Three identical pins stand on the main gear of a toy clockwork: 60,000 a year. One is the pivot of the click, one holds the eye of the click's spring, and one backs that spring up.

Heights count from the gear's face. The gear is 0.8 thick with 1.6 mm holes. The click is 1.2 thick, lies 0.05 above the face and swings on a 2.1 mm hole. The spring is a leaf 1.3 high, standing on edge on the face, and both it and the click must be kept from climbing off. Another wheel passes 2.5 above the face. Behind the gear there is about 1 mm before the mainspring.

The click pushes sideways on its pin with 27 N at full wind. The pins must never loosen.

Small, stepped and needed by the ten thousand, the pin is cold headed from C10C wire, which stays soft enough to rivet.

The shank is 2 mm across, a running fit in the click. It is 1.3 mm high, so the leaf just fits under the head and the click keeps 0.05 mm of play above it. The head is 3.2 mm across and 0.55 mm thick. It ends 1.85 mm above the gear, so the passing wheel clears it by 0.65 mm.

The spigot is 1.6 mm for the gear's hole. The step from 2 to 1.6 mm seats on the gear's face, so riveting cannot pinch the click. The tail is set to a flat head 2.4 mm across and 0.4 mm high, within the space behind.

The click's 27 N acts 0.65 mm above the gear. Bending in the spigot is 27 × 0.65/0.40 mm³ = 44 MPa, far below yield.

CAD program (CadQuery, mm):

```python
"""Click rivet, as set. z = 0 is the gear's back; the gear's face, from which the heights count, is at z = 0.8."""

import math
import cadquery as cq

STEEL = 0.8  # the gear's thickness
PIN_D = 2
PLAY = 0.1
SPIGOT_D = 1.6
CLICK_T = 1.2
LEAF_W = CLICK_T + PLAY


def stepped(start, steps, lead=0.2):
    """Half the section (r, z) of a pin along z: (diameter, length) from start, with a lead-in at both ends."""
    points, z = [], start
    for diameter, length in steps:
        points += [(diameter / 2, z), (diameter / 2, z := z + length)]
    points = [p for k, p in enumerate(points) if k in (0, len(points) - 1) or not points[k - 1][0] == p[0] == points[k + 1][0]]
    (r0, z0), (r1, z1) = points[0], points[-1]
    return [(0, z0), (r0 - lead, z0), (r0, z0 + lead), *points[1:-1], (r1, z1 - lead), (r1 - lead, z1), (0, z1)]


def tail(diameter, blank, area=None, head=None):
    """A riveted tail as (diameter, length): a flat head as set, or the same metal still straight."""
    head, high = head or 1.5 * diameter, 0.4
    return (diameter, math.pi / 4 * head**2 * high / (area or math.pi / 4 * diameter**2)) if blank else (head, high)


def click_rivet_section(blank):
    end = tail(SPIGOT_D, blank)
    return stepped(-end[1], [end, (SPIGOT_D, STEEL), (PIN_D, LEAF_W), (3.2, 0.55)], 0.15)


blank = False
section = click_rivet_section(blank)

result = cq.Workplane("XZ").polyline(section).close().revolve(360, (0, 0, 0), (0, 1, 0))
```
